A hydraulic cylinder lifts the vehicle's deck. Its lower eye, 25 mm wide, swings on a 16 mm pin between two of these pieces, which stand 26 mm apart. They must pass the thrust into the chassis.

Taking the pin's centre as datum:
- the 6 mm steel floor's top is 25.7 mm below;
- a 10 mm steel bulkhead faces it 145 mm ahead;
- a steel sill, 45 mm high on the floor, faces it 115 mm behind.

The cylinder leans 12° forward. The front edge of its end face dips to 18 mm above the pin's centre, 32 mm ahead of it.

Together the two pieces carry 7.8 kN with a full load, and 11.8 kN when the relief valve opens, nearly straight down. The eye swings only a few degrees. We build 100 a year.

Thrust goes down between two stiff neighbours, so I make the lug a web that spans from bulkhead to sill, 260 mm long, and weld it to both and to the floor. It is laser-cut from 10 mm S235, and the pin hole is reamed to 16.

At relief pressure each lug takes 5.9 kN. Taken as a beam resting on its ends only, it sees 5.9 × 145 × 115 / 260 = 378 N m at the pin. The 45 mm section less its hole then reaches about 130 N/mm², against a yield of 235; the floor's help comes on top. The pin presses with 5900 / (16 × 10) = 37 N/mm².

Behind the pin the top edge is level with the sill. Ahead of it the edge falls to 28 mm at the bulkhead, where the bending fades. This slope also keeps it about 2 mm below the leaning cylinder's front edge.

CAD program (build123d, mm):

```python
"""Cylinder lug."""

from math import asin, cos, degrees, radians, sin
from build123d import *

CENTRE = [(0, 0)]


def polar(r, angle):
    return r * cos(radians(angle)), r * sin(radians(angle))


LENGTH = 1600
WALL = 5
GROUND = 25
NOSE_LENGTH = 203
FLOOR_T = 6
FLOOR_Z = GROUND + FLOOR_T
FRONT_Y = NOSE_LENGTH
BACK_Y = 1325
SILL = (540, 10, 45)
STROKE = 76
ARM = 100
SWING = degrees(asin(STROKE / 2 / ARM))
SHAFT_Z = 225
SHAFT_OUT = 47
SHAFTS_Y = (FRONT_Y + SHAFT_OUT, BACK_Y + SHAFT_OUT)
CYLINDER_X = -188
CYLINDER_SHUT = 160
RAM_STROKE = 50
LEVER_ANGLE = 12
FORK_T = 10
PIN_D = 16
LEVER = ARM * RAM_STROKE / STROKE
CYLINDER_WAY = Vector(0, *polar(1, 90 + LEVER_ANGLE))
ROD_EYE = Vector(CYLINDER_X, SHAFTS_Y[1], SHAFT_Z) + Vector(0, *polar(LEVER, LEVER_ANGLE - SWING))
BASE_EYE = ROD_EYE - CYLINDER_WAY * CYLINDER_SHUT  # the pin's centre on the vehicle; the lug is drawn from it


def boss(d, z0, z1, places=CENTRE, plane=Plane.XY, mode=Mode.ADD):
    with BuildSketch(plane.offset(z0)) as outline:
        with Locations(*places):
            Circle(d / 2)
    extrude(outline.sketch, z1 - z0, dir=plane.z_dir, mode=mode)


def holes(d, z0, z1, places=CENTRE, plane=Plane.XY):
    boss(d, z0, z1, places, plane, Mode.SUBTRACT)


def plate(corners, z0, z1, plane=Plane.XY, mode=Mode.ADD):
    """An outline of corners (u, v) or (u, v, radius)."""
    with BuildSketch(plane.offset(z0)) as outline:
        Polygon(*[corner[:2] for corner in corners], align=None)
        for u, v, r in (corner for corner in corners if len(corner) == 3):
            fillet(outline.vertices().sort_by_distance((u, v, 0))[0], r)
    extrude(outline.sketch, z1 - z0, dir=plane.z_dir, mode=mode)


front, back, foot = BACK_Y - BASE_EYE.Y, LENGTH - WALL - SILL[1] - BASE_EYE.Y, FLOOR_Z - BASE_EYE.Z
with BuildPart() as lug:
    plate([(front, foot), (back, foot), (back, foot + SILL[2]), (0, foot + SILL[2]), (front, foot + 28)], 0, FORK_T)
    holes(PIN_D, 0, FORK_T)

result = lug.part
```
